- Job: closes the battery pocket in the underside of a floor-cleaning robot. Service staff open it with a screwdriver.
- Datum: middle of the pocket, on the robot's underside; x forward, y left, z up into the robot.
- Opening in the 2 mm bottom cover: 38.6 mm (x) by 96 mm (y), corners of 4 mm. A side bay for the pack's plug adds x -45 to -17.3, y -28.5 to -6.5.
- The pack rests on the hatch at z = 2. It weighs 200 g, and foam above presses it down with about 5 N. Between its cells runs a groove along y at x = 0, 6 mm wide and 2 mm deep.
- The chassis has two round recesses of 9.4 mm at (0, ±42), with floors at z = 4.6 and blind holes of 1.7 mm, 6 mm deep. Slots 7.4 mm wide and as deep join them to the pocket.
- Nothing may hang below z = 0, since the robot slides over door sills.
- It encloses lithium cells: UL 94 V-0.
- 200,000 a year.

The hatch must be flame-retardant, flush below and flat where the pack rests. I mould it in V-0 PC-ABS as a 2 mm plate that fills the cover's thickness, with 0.2 mm of gap all round. The same plate covers the plug's bay, so there is only one lid to remove.

Two 2.2 mm thread-forming screws hold it. Their heads are 1.8 mm high and would stand proud on a flat plate. So I raise a 9 mm cup round each, which enters the chassis recess and bears on its floor at z = 4.6. The head sits on 1.8 mm of plastic and ends 1 mm inside the underside.

The plate spans 84 mm between the screws. A spine 2.2 mm wide and 1.6 mm high stiffens it along that line. It lies in the groove between the cells, so it costs no height.

The part in FreeCAD (millimetres):

```python
"""Battery hatch. The origin is on the floor under the robot's middle; the brief's datum lies at (80, 0, 9)."""

import math
import FreeCAD as App
import Part
from FreeCAD import Vector

DRAFT = 0.6
PLAY = 0.2
CLEAR = {2.2: 2.5, 2.5: 2.8, 2.9: 3.3}
FLOOR_Z = 9
BELLY_Z = 11
BATTERY_X = 80
BATTERY_W = 38.6
HATCH_SCREWS, HATCH_HALF, HATCH_EAR_Z = [(BATTERY_X, 42), (BATTERY_X, -42)], 48, 13.6
BATTERY_SOCKET = (52, -15.5)


def block(x0, x1, y0, y1, z0, z1):
    return Part.makeBox(x1 - x0, y1 - y0, z1 - z0, Vector(x0, y0, z0))


def rect(x0, x1, y0, y1, z):
    return Part.makePolygon([Vector(x0, y0, z), Vector(x1, y0, z), Vector(x1, y1, z), Vector(x0, y1, z), Vector(x0, y0, z)])


def tapered_block(x0, x1, y0, y1, z0, z1, angle=DRAFT):
    """A block that is true to size at z0 and leans in by the angle toward z1."""
    d = (z1 - z0) * math.tan(math.radians(angle))
    return Part.makeLoft([rect(x0, x1, y0, y1, z0), rect(x0 + d, x1 - d, y0 + d, y1 - d, z1)], True, True)


def tapered_discs(d, points, z0, z1, angle=DRAFT):
    """Round solids that are true to size at z0 and lean in by the angle toward z1."""
    r = d / 2
    top = r - (z1 - z0) * math.tan(math.radians(angle))
    return [Part.makeCone(r, top, z1 - z0, Vector(x, y, z0)) for x, y in points]


def bores(d, points, z0, z1):
    return [Part.makeCylinder(d / 2, z1 - z0, Vector(x, y, z0)) for x, y in points]


def niche_plate(grow=0):
    """The niche beside the battery, where finger and thumb reach its plug, and its lead lies."""
    x, y = BATTERY_SOCKET
    return block(x - 17 - grow, BATTERY_X - BATTERY_W / 2 + 2, y - 13 - grow, y + 9 + grow, FLOOR_Z, BELLY_Z)


def hatch_plate(grow=0):
    plate = block(BATTERY_X - BATTERY_W / 2 - grow, BATTERY_X + BATTERY_W / 2 + grow, -HATCH_HALF - grow, HATCH_HALF + grow, FLOOR_Z, BELLY_Z)
    corners = [e for e in plate.Edges if e.BoundBox.ZLength > 1]
    plate = plate.makeFillet(4 + grow, corners)
    return plate.fuse(niche_plate(grow)).removeSplitter()


def screw_cups(part, points):
    """Sunk seats for the heads of the screws in the underside."""
    part = part.multiFuse(tapered_discs(9, points, FLOOR_Z, HATCH_EAR_Z)).removeSplitter()
    for tool in tapered_discs(5.6, points, FLOOR_Z, HATCH_EAR_Z - 1.8, 1):
        part = part.cut(tool)
    for tool in bores(CLEAR[2.2], points, FLOOR_Z, HATCH_EAR_Z):
        part = part.cut(tool)
    return part.removeSplitter()


def make_battery_hatch():
    plate = hatch_plate(-PLAY)
    spine = tapered_block(BATTERY_X - 1.1, BATTERY_X + 1.1, HATCH_SCREWS[1][1], HATCH_SCREWS[0][1], BELLY_Z, BELLY_Z + 1.6, 2)  # a spine between the cells
    return screw_cups(plate.fuse(spine), HATCH_SCREWS)


result = make_battery_hatch()
Part.show(result)
```
